This is the rear bulkhead of a sliding carriage on a welding head. Positions are from the piston rod's axis, x to the right and z up.

- Rod gland: 18 mm stub, 10 long, pressed in from the front.
- Air cylinder on the front: four M3 screws at ±11.5, ±11.5, pulling 290 N in all.
- Two 12 mm guide rods at x ±25, z 0, each with an M4 end screw; they must run true to the gland.
- A 58 mm barrel rests on top, axis at z 69.
- Side plates at x ±34.5, M4 screws at z 42.5, 34.5 and −7.
- Behind: M4 screws at ±14.5, 25 and at 25, 29.
- Passing through: an insulated bar of 12.8 mm at 0, 27.5; two 8 mm wire sleeves at ±11.5, 36.
- M5 air fittings, 4 mm of thread, from both faces at ±30.5, 48.2 and ±27.5, 13.
- The base slides past at z −16.

400 a year.

Nearly everything on the carriage meets here, so what matters is how true the bores lie to each other. I mill the plate from 6061-T6, with gland hole and guide seats in one set-up and held to position 0.03.

It is 10 mm thick, as long as the gland's stub. That also takes two 4 mm fitting threads, one from each face, in a single M5 hole.

The guide rods sit in seats 12 mm wide and 2 deep, which locate them, while the M4 screws only pull. The top is a 58.1 mm saddle, open upward, so that the barrel is laid in last.

The plate is 69 wide and ends 1 mm above the base. Its edges are tapped M4, 7.2 mm deep.

The model, in CadQuery:

```python
"""Rear plate.

Heights in the sizes below count from the base's underside, 28 mm under the piston rod's axis; y runs forward.
The solid's own origin is the middle of its lower rear edge, 15 mm under that axis.
"""

import cadquery as cq

AXIS_Z = 97  # barrel's axis, above the base's underside
ROD_Z = 28  # piston rod's axis, likewise
PITCH = {2.5: 0.45, 3: 0.5, 4: 0.7, 5: 0.8, 6: 1, 8: 1.25}  # ISO metric coarse
TAP_DRILL = {2.5: 2.05, 3: 2.5, 4: 3.3, 5: 4.2, 6: 5, 8: 6.8}
CLEARANCE = {2.5: 2.9, 3: 3.4, 4: 4.5, 5: 5.5, 6: 6.6}
LEAD = 0.5  # lead-in chamfer
BREAK = 0.3  # broken edge
PORT_M = 5  # air ports
BASE_W = 77
SIDE_T = 4
SIDE_Z = (13, 108.5)
INNER_X = BASE_W / 2 - SIDE_T
END_T = 10
END_TOP = 89
REAR_SCREWS = [(END_T / 2, z) for z in (70.5, 62.5, 21)]
CYLINDER_SCREWS = [(x, ROD_Z + dz) for x in (-11.5, 11.5) for dz in (-11.5, 11.5)]
GLAND_STUB_D = 18
GUIDE_D, GUIDE_SEAT = 12, 2
GUIDES = [(x, ROD_Z) for x in (-25, 25)]
BARREL_D = 58
SADDLE_D = BARREL_D + 0.1
WIRE_WAY_D = 8.1
WIRE_WAYS = [(x, 64) for x in (-11.5, 11.5)]
HOUSING_SCREWS = [(x, 53) for x in (-14.5, 14.5)]
SUPPORT_STAY = (25, 57)
WELD_Z = 55.5
WELD_WAY_D = 13
PIN_COUPLINGS = [(x, 76.2) for x in (30.5, -30.5)]
SLIDE_COUPLINGS = [(x, 41) for x in (27.5, -27.5)]


def tapped(body, plane, spots, m, depth):
    """Blind threads; `depth` has the sign of the way in, and the tap drill goes two pitches further."""
    drill = depth + (2 * PITCH[m] if depth > 0 else -2 * PITCH[m])
    threads = cq.Workplane(plane).pushPoints(spots).circle(m / 2).extrude(depth)
    drills = cq.Workplane(plane).pushPoints(spots).circle(TAP_DRILL[m] / 2).extrude(drill)
    return body.cut(threads).cut(drills)


# Outline, seen from the rear, with the barrel's saddle
plate = (
    cq.Workplane("XZ", origin=(0, 0, -SIDE_Z[0]))
    .moveTo(0, (SIDE_Z[0] + END_TOP) / 2)
    .rect(2 * INNER_X, END_TOP - SIDE_Z[0])
    .extrude(-END_T)
    .moveTo(0, AXIS_Z)
    .circle(SADDLE_D / 2)
    .cutThruAll()
)

# Through holes
plate = (
    plate.pushPoints([(0, ROD_Z)]).hole(GLAND_STUB_D)
    .pushPoints(CYLINDER_SCREWS).hole(CLEARANCE[3])
    .pushPoints(HOUSING_SCREWS + [SUPPORT_STAY]).hole(CLEARANCE[4])
    .pushPoints([(0, WELD_Z)]).hole(WELD_WAY_D)
    .pushPoints(WIRE_WAYS).hole(WIRE_WAY_D)
    .pushPoints(PIN_COUPLINGS + SLIDE_COUPLINGS).hole(PORT_M)
)

# Guide seats, from the front
front = cq.Plane(origin=(0, END_T, -SIDE_Z[0]), xDir=(-1, 0, 0), normal=(0, 1, 0))
plate = (
    plate.copyWorkplane(cq.Workplane(front))
    .pushPoints(GUIDES)
    .cboreHole(CLEARANCE[4], GUIDE_D, GUIDE_SEAT)
)

# Chamfers at the front mouths of the gland's hole and the guide seats
for d, lead in ((GLAND_STUB_D, LEAD), (GUIDE_D, BREAK)):
    plate = (
        plate.faces(">Y")
        .edges("%CIRCLE")
        .filter(lambda e: abs(e.radius() - d / 2) < 1e-4)
        .chamfer(lead)
    )

# Side screws
for side in (-1, 1):
    flank = cq.Plane(origin=(side * INNER_X, 0, -SIDE_Z[0]), xDir=(0, 1, 0), normal=(1, 0, 0))
    plate = tapped(plate, flank, REAR_SCREWS, 4, -side * 7.2)

result = plate
```
